The nose of our drone holds the battery and two landing legs. We need 20 a year and can't pay for moulds. Coordinates are x forward, y left, z up, in mm.

It runs from a bonded bulkhead at x 176 to about x 458 on the agreed outer lines. Eight 4 mm pegs pass the bulkhead, and each bonded wing root has a 6 mm peg at x 215. The battery, 180 x 122 x 76 and 3.5 kg, lifts out upward through a flush hatch. Its tray lies at z -36 with M3 screws at (205, ±71) and (374, ±34).

The legs are 8 mm rods, 280 long, removable. They start at x 184.5, y ±100, z -18 and run outward, 40° down. Landing puts 135 N upward on each foot.

Also fit a 6 mm pitot tube on the centre line at z -22, from x 424 forward; a 46 mm satellite receiver at (210, -108, 40); and a power socket with a 62 x 24 flange at (230, 86, 57), facing inboard and 15° up. The inside needs cooling air, and it may rain.

Powder-printed PA12 lets a 1 mm skin carry sockets, shelf and brackets in one piece without a mould.

The legs set the heaviest detail. With 76 mm of grip, 204 mm of rod stands free, so 135 N x cos 40° x 204 mm gives 21 N m at the socket's mouth. Each socket is 16 mm across with an 8.4 mm bore. Its flat side and a 26 mm wide web are bonded to the bulkhead, which spreads that moment. A set screw keeps the rod in.

The hatch opening is 182 long and narrows from 164 to 126 wide, so the battery just passes. Two floor ribs and four posts carry its tray. The power socket's bracket has a gusset to the skin at each end, because the plug is pulled by hand.

Five slots under the chin and one in each cheek let air in. Two drain holes in the belly let water out.

CAD program (CadQuery, mm):

```python
"""Nose shell."""

import math
import cadquery as cq

HEIGHT = 210  # plane of the booms above the floor: the aircraft stands level on its legs
WALL = 1
RIB = 1.2
END_RIB = 1.5
PLY = 3
EDGE = 0.7  # half the thickness of the trailing edge
STATIONS = (0.05, 0.2, 0.4, 0.6, 0.75, 0.9)  # fractions of the chord at which a section's heights are given
FOIL = (4.2, 7.0, 7.1, 5.2, 3.3, 1.3, 2.7, 4.1, 4.3, 3.8, 2.9, 1.4)  # reflexed section, % of chord above and below
BODY_Y = 260
BOOM_Y = 360
ROOT_Y = 395
TIP_Y = 1122
BOOM_CHORD = (197, -210, -3, -3)  # x of the leading and trailing edge, then their z
TIP_CHORD = (-219, -401, 13, 18)
ROOT_SWELL = (0, 0, 0.6, 2, 2.5, 1.5)  # the upper skin fills out from the wing's root to the body
BODY = [  # guide rows of the centre body: y, chord as above, half height of the tail face, heights above and below
    (0, 459, -319, -6, 0, 35, 46, 90, 92, 75, 58, 42, 36, 53, 78, 93, 77, 45),
    (24, 454, -319, -6, 0, 28, 47, 90, 91, 74, 57, 40, 36, 53, 78, 93, 76, 43),
    (44, 446, -319, -6, 0, EDGE, 47, 89, 90, 74, 57, 34, 35, 52, 77, 92, 75, 41),
    (82, 420, -240, -6, -2, EDGE, 43, 86, 89, 78, 64, 36, 30, 47, 73, 92, 85, 47),
    (136, 352, -196, -6, -5, EDGE, 28, 66, 88, 80, 69, 27, 20, 40, 72, 87, 82, 32),
    (178, 301, -176, -7, -8, EDGE, 16, 36, 50, 48, 33, 9, 11, 24, 41, 51, 37, 9),
]
BODY_BLEND = 40  # pitch of the rows over which the body runs out into the wing
FRONT_X = 176  # the front bulkhead; the skin has seams here and at BODY_Y
FLANGE = 8  # bonding flange beside a bulkhead
SEAM_GLUE = 0.1  # bond line at the edge of the nose's skin, while its flange seats on the bulkhead
SEAM_PEG_Y = (60, 215)
SEAM_SLOT = (5.5, 4.5)  # each peg enters a slot, which takes up the difference in shrinkage between two shells
STUB_PEG, STUB_PEG_AT = (6, 6), (215, 0)  # peg that sets a wing stub's incidence
STUB_SLOT = 9  # it enters a slot along the chord; the spar places the stub lengthwise
LEG_D, LEG_L, LEG_DROP, LEG_Y = 8, 280, 40, 100  # rod, its slope below the horizontal, and where it starts
LEG_SOCKET_D, LEG_GRIP, LEG_WEB, LEG_SET = 16, 76, 26, 8.5  # socket, its web on the bulkhead, axis from the seam
LEG_SCREW_AT = 70
FOOT_D = 24
BOND = 0.3  # play across what is bonded in a printed or laser-cut piece
SLIDE = 0.4  # play across what slides in a printed piece
SET_SCREW_L = 4
HATCH = (197, 379, 82, 63, 4, [(222, 89), (354, 75)])
LEDGE = 14
LEDGE_TOP = 3
LEDGE_BOTTOM = 4.2
HATCH_SEAT = 3.6
DRAIN_D, DRAIN_X = 4, (183, 212)  # where water gathers
FINGER_DISH = (288, 91)  # the hatch is on quarter-turn studs
DISH_D, DISH_DEPTH = (26, 17), 7
RECEPTACLE = (8, 7)
PITOT_D, PITOT_X, PITOT_Z = 6, (424, 520), -22
INLET_X, INLET_Z, INLET = 381, -12, (14, 3.5)
BATTERY_TRAY_Z = -36
BATTERY_RIBS, BATTERY_SCREWS = (205, 350), [(205, 71), (205, -71), (374, 34), (374, -34)]
POWER_PLUG = (44, 20, 30)
POWER_FLANGE, POWER_SCREWS = (62, 24, 2.5), [(27, 0), (-27, 0)]
BATTERY_SOCKET_AT, BATTERY_SOCKET_LEAN = (230, 86, 57), 15
GNSS_AT = (210, -108, 40)
GNSS_D = 46
FAR = 600  # beyond any section


def mix(a, b, t):
    return tuple(p + (q - p) * t for p, q in zip(a, b))


def foil(y, lead, trail, z_lead, z_trail):
    return (y, lead, trail, z_lead, z_trail, EDGE, *(h * (lead - trail) / 100 for h in FOIL))


def wing_row(y):
    row = foil(y, *mix(BOOM_CHORD, TIP_CHORD, (y - BOOM_Y) / (TIP_Y - BOOM_Y)))
    inboard = max(ROOT_Y - y, 0) / (ROOT_Y - BODY_Y)
    return (*row[:6], *(h + inboard * swell for h, swell in zip(row[6:12], ROOT_SWELL)), *row[12:])


def on_row(row, a):
    """A point of a section: a runs from -1 (trailing edge, below) through 0 (leading edge) to 1 (above)."""
    y, lead, trail, z_lead, z_trail, edge = row[:6]
    u = a * a
    fullness = sum((h - s * edge) / (math.sqrt(s) * (1 - s)) * math.prod((u - o) / (s - o) for o in STATIONS if o != s)
                   for s, h in zip(STATIONS, row[6:12] if a >= 0 else row[12:]))
    return cq.Vector(lead + (trail - lead) * u, y,
                     z_lead + (z_trail - z_lead) * u + a * ((1 - u) * fullness + abs(a) * edge))


def on_body(s, a):
    """The centre body, faired along its guide rows; s counts rows from the centre line."""
    rows = [(-BODY[1][0], *BODY[1][1:]), *BODY, *(wing_row(BODY_Y + BODY_BLEND * k) for k in (-1, 0, 1, 2))]
    k, t = int(abs(s)), abs(s) % 1
    weights = ((1 - t) ** 3, 3 * t**3 - 6 * t**2 + 4, -3 * t**3 + 3 * t**2 + 3 * t + 1, t**3)
    y, *rest = [sum(w * v for w, v in zip(weights, column)) / 6 for column in zip(*rows[k:k + 4])]
    return on_row((math.copysign(y, s), *rest), a)


def profile(surface, s, depth):
    """A section of a surface, set in by depth; it stops short of the thin trailing edge."""
    chord = surface(s, 0) - surface(s, 1)
    across = (surface(s, 0.5) - surface(s, -0.5)).cross(chord).normalized()
    last, steps = math.sqrt(1 - 10 * depth / chord.Length), list(range(33))

    def inset(a):
        normal = (surface(s + 1e-3, a) - surface(s, a)).cross(surface(s, a + 1e-4) - surface(s, a - 1e-4)).normalized()
        flat = normal - across * normal.dot(across)
        return surface(s, a) - flat * (depth / flat.dot(flat))

    upper, lower = ([inset(side * last * k / steps[-1]) for k in steps] for side in (1, -1))
    return cq.Wire.assembleEdges([
        cq.Edge.makeSpline(upper, parameters=steps),
        cq.Edge.makeLine(upper[-1], lower[-1]),
        cq.Edge.makeSpline(lower[::-1], parameters=steps),
    ])


def body_skin(depth=0):
    count = 2 * (len(BODY) + 1)
    sections = [profile(on_body, k / 2, depth) for k in range(-count, count + 1)]
    return cq.Workplane(obj=cq.Solid.makeLoft(sections))


def skin_point(x, y, side=1):
    """Where the centre body's upper (1) or lower (-1) skin lies at x, y."""
    low, high = -len(BODY) - 1, len(BODY) + 1
    while high - low > 1e-6:
        s = (low + high) / 2
        low, high = (s, high) if on_body(s, 0).y < y else (low, s)
    lead, trail = on_body(s, 0).x, on_body(s, 1).x
    return cq.Vector(x, y, on_body(s, side * math.sqrt((lead - x) / (lead - trail))).z)


def deck(x, y, side=1):
    """The plane that touches the skin there, z outward."""
    along = skin_point(x + 1, y, side) - skin_point(x - 1, y, side)
    across = skin_point(x, y + 1, side) - skin_point(x, y - 1, side)
    return cq.Plane(skin_point(x, y, side), along, along.cross(across) * side)


def block(x=(-FAR, FAR), y=(-FAR, FAR), z=(-FAR, FAR), on="XY"):
    return (
        cq.Workplane(on)
        .pushPoints([(x[0], y[0], z[0])])
        .box(x[1] - x[0], y[1] - y[0], z[1] - z[0], centered=False)
    )


def about(middle, width):
    return middle - width / 2, middle + width / 2


def rod(plane, d, start, end):
    return cq.Workplane(plane).workplane(offset=start).circle(d / 2).extrude(end - start)


def cone(plane, d0, d1, start, end):
    foot = plane.toWorldCoords((0, 0, start))
    return cq.Workplane(obj=cq.Solid.makeCone(d0 / 2, d1 / 2, end - start, foot, plane.zDir))


BATTERY_SOCKET = cq.Plane(cq.Location(BATTERY_SOCKET_AT, (1, 0, 0), 90 - BATTERY_SOCKET_LEAN))
LEG_Z = FOOT_D / 2 + LEG_L * math.sin(math.radians(LEG_DROP)) - HEIGHT
LEGS = [cq.Plane(cq.Location((FRONT_X + LEG_SET, side * LEG_Y, LEG_Z), (1, 0, 0), -side * (90 + LEG_DROP)))
        for side in (1, -1)]  # z runs down the leg, x away from the bulkhead


def leg_screw(leg):
    return cq.Plane(leg.toWorldCoords((LEG_D / 2 + SET_SCREW_L, 0, LEG_SCREW_AT)), leg.zDir, leg.xDir)


def frame_outline(x, inset):
    """The body's section at x, set in from the skin, as a chain of arcs; the sketch's x is the aircraft's y."""
    end = BODY_Y - END_RIB - inset
    rims = []
    for side in (1, -1):
        half = [deck(x, end * k / 12, side).toWorldCoords((0, 0, -inset)) for k in range(13)]
        rims.append([(-p.y, p.z) for p in half[:0:-1]] + [(p.y, p.z) for p in half])
    upper, lower = rims[0][::-1], rims[1]
    outline = cq.Workplane("YZ", origin=(x, 0, 0)).moveTo(*upper[-1])
    for rim in (lower, upper):
        outline = outline.lineTo(*rim[0])
        for k in range(1, len(rim), 2):
            outline = outline.threePointArc(rim[k], rim[k + 1])
    return outline.close()


def hatch_prism(grow):
    rear, front, rear_half, front_half, radius, _ = HATCH
    outline = (
        cq.Workplane("XY", origin=(0, 0, 5))
        .polyline([(front, front_half), (rear, rear_half), (rear, -rear_half), (front, -front_half)])
        .close()
    )
    if grow:
        outline = outline.offset2D(grow, "intersection")
    return outline.extrude(100).edges("|Z").fillet(radius + grow)


def seam_pegs(x):
    """The y and z of the pegs that pass the bulkhead at x."""
    spots = [deck(x, y, face).toWorldCoords((0, 0, -FLANGE)) for y in SEAM_PEG_Y for face in (1, -1)]
    return [(side * round(p.y), round(p.z)) for p in spots for side in (1, -1)]


def seam_slots(x):
    """The inner slots stand upright and centre the seam; the outer ones lie along the span and set its height and roll"""
    pegs, middle = seam_pegs(x), sum(SEAM_PEG_Y) / 2
    return (
        cq.Workplane("YZ", origin=(x, 0, 0))
        .pushPoints([peg for peg in pegs if abs(peg[0]) < middle])
        .slot2D(*SEAM_SLOT, 90)
        .pushPoints([peg for peg in pegs if abs(peg[0]) >= middle])
        .slot2D(*SEAM_SLOT)
        .extrude(PLY + 1, both=True)
    )


def bulkhead_flange(x):
    """The flange on one side of a bulkhead, with a lug for each peg"""
    start = x + PLY / 2
    lugs = cq.Workplane("YZ", origin=(x, 0, 0)).pushPoints(seam_pegs(x)).circle(5.5).extrude(3 * PLY, both=True)
    opening = frame_outline(x, FLANGE).extrude(2 * PLY, both=True).cut(lugs)
    return block(x=(start, start + END_RIB)).cut(opening)


def hatch_anchors():
    """The bosses under a hatch's ledge, and their blind holes; a hatch on studs also has a dish to lift it by"""
    depth = HATCH_SEAT + RECEPTACLE[1]
    seat, (mouth, floor) = deck(*FINGER_DISH), DISH_D
    bosses = cone(seat, floor + 2, mouth + 3, -DISH_DEPTH - RIB, 1)
    holes = cone(seat, floor, mouth, -DISH_DEPTH, 1)
    for x, y in HATCH[5]:
        for side in (1, -1):
            seat = deck(x, side * y)
            bosses = bosses.union(rod(seat, 12, -depth - END_RIB, 1))
            holes = holes.union(rod(seat, 9, -HATCH_SEAT, 1)).union(rod(seat, RECEPTACLE[0], -depth, 0))
    return bosses, holes


def body_shell(x0, x1, inside):
    """A length of the centre body: skin, end ribs, flanges, the hatch's ledge with its bosses, and what stands inside."""
    bosses, holes = hatch_anchors()
    room = (
        body_skin(WALL)
        .intersect(block(x=(x0 - 1, x1 + 1), y=about(0, 2 * (BODY_Y - END_RIB))))
        .cut(hatch_prism(LEDGE + 2.5).cut(body_skin(LEDGE_BOTTOM)))
        .cut(bosses)
        .cut(bulkhead_flange(x0))
        .cut(inside)
    )
    drains = cq.Workplane("XY").pushPoints([(x, 0) for x in DRAIN_X]).circle(DRAIN_D / 2).extrude(-FAR)
    return (
        body_skin()
        .intersect(block(x=(x0, x1)))
        .cut(hatch_prism(LEDGE).cut(body_skin(LEDGE_TOP)))
        .cut(room)
        .cut(hatch_prism(0))
        .cut(holes)
        .cut(drains)
    )


def leg_web(leg):
    """It spreads the leg's moment over the bulkhead, to which it is bonded"""
    face = PLY / 2 - LEG_SET
    return block(x=(face, face + END_RIB), y=about(0, LEG_WEB), z=(-3, LEG_GRIP), on=leg)


def leg_socket(leg):
    """A sleeve with its flat side on the bulkhead, and a boss for the set screw"""
    return (
        rod(leg, LEG_SOCKET_D, -3, LEG_GRIP)
        .intersect(block(x=(PLY / 2 - LEG_SET, FAR), on=leg))
        .union(rod(leg_screw(leg), 8, -LEG_D / 2 - SET_SCREW_L, SLIDE))
    )


def leg_holes(leg):
    """The bore for a leg and its insert"""
    bore = LEG_D + SLIDE
    return (
        rod(leg, bore, 0, LEG_GRIP - 1)
        .union(cone(leg, bore, bore + 2, LEG_GRIP - 1, LEG_GRIP))
        .union(rod(leg_screw(leg), 4, -LEG_D, 1))
    )


def socket_holes(seat):
    """For a power socket and its two inserts"""
    plug = block(x=about(0, POWER_PLUG[0] + 2 * SLIDE), y=about(0, POWER_PLUG[1] + 2 * SLIDE),
                 z=(-POWER_PLUG[2] - 1, 0), on=seat)
    inserts = cq.Workplane(seat).pushPoints(POWER_SCREWS).circle(2).extrude(-POWER_FLANGE[2] - 6.5)
    return plug.union(inserts)


pitot = cq.Plane((0, 0, PITOT_Z), (0, 0, 1), (1, 0, 0))

inside = (
    cq.Workplane("XY", origin=(0, 0, BATTERY_TRAY_Z))
    .pushPoints(BATTERY_SCREWS)
    .circle(4.5)
    .extrude(-50)
)
for x in BATTERY_RIBS:  # floor ribs under the battery
    inside = inside.union(block(x=about(x, END_RIB), z=(-FAR, BATTERY_TRAY_Z)))
inside = inside.union(rod(pitot, 2 * PITOT_D, PITOT_X[0] + 4, FAR))
for leg in LEGS:
    inside = inside.union(leg_web(leg))
x, y, z = GNSS_AT  # shelf for the satellite receiver
inside = inside.union(block(x=(FRONT_X + PLY - 1, x + GNSS_D / 2), y=(-FAR, y + 6), z=(z - END_RIB, z)))
length, width, flange = POWER_FLANGE  # bracket of the battery socket, with a gusset to the skin at each end
inside = inside.union(
    block(x=about(0, length + 4), y=(-width / 2 - 2, 40), z=(-flange - 2, -flange), on=BATTERY_SOCKET)
).union(
    cq.Workplane(BATTERY_SOCKET).workplane(offset=-flange).pushPoints(POWER_SCREWS).circle(4.2).extrude(-8)
)
for x in about(0, length + 2):
    gusset = cq.Plane(BATTERY_SOCKET.toWorldCoords((x, 0, 0)), BATTERY_SOCKET.yDir, BATTERY_SOCKET.xDir)
    inside = inside.union(
        cq.Workplane(gusset)
        .polyline([(-width / 2 - 2, -flange), (20, -45), (40, -45), (40, -flange)])
        .close()
        .extrude(1, both=True)
    )

shell = body_shell(FRONT_X, FAR, inside)
for leg in LEGS:
    shell = shell.union(leg_socket(leg))
for leg in LEGS:
    shell = shell.cut(leg_holes(leg))
shell = shell.cut(seam_slots(FRONT_X))
for side in (1, -1):  # slots for the pegs of the stubs
    shell = shell.cut(
        cq.Workplane("XZ", origin=(0, side * BODY_Y, 0))
        .pushPoints([STUB_PEG_AT])
        .slot2D(STUB_SLOT, STUB_PEG[0] + BOND)
        .extrude(2, both=True)
    )
shell = (
    shell.cut(socket_holes(BATTERY_SOCKET))
    .cut(block(x=(0, FRONT_X + SEAM_GLUE)))
    .cut(rod(pitot, PITOT_D + BOND, PITOT_X[0], FAR))
    # cooling inlet in each cheek
    .cut(
        cq.Workplane("XZ")
        .pushPoints([(INLET_X, INLET_Z)])
        .slot2D(*INLET, -55)
        .extrude(BODY_Y, both=True)
    )
    # inlets under the chin
    .cut(
        cq.Workplane("XY", origin=(INLET_X, 0, BATTERY_TRAY_Z))
        .rarray(1, 10, 1, 5)
        .slot2D(30, 4)
        .extrude(-30)
    )
    .cut(
        cq.Workplane("XY", origin=(0, 0, BATTERY_TRAY_Z))
        .pushPoints(BATTERY_SCREWS)
        .circle(2)
        .extrude(-6.5)
    )
)

result = shell
```
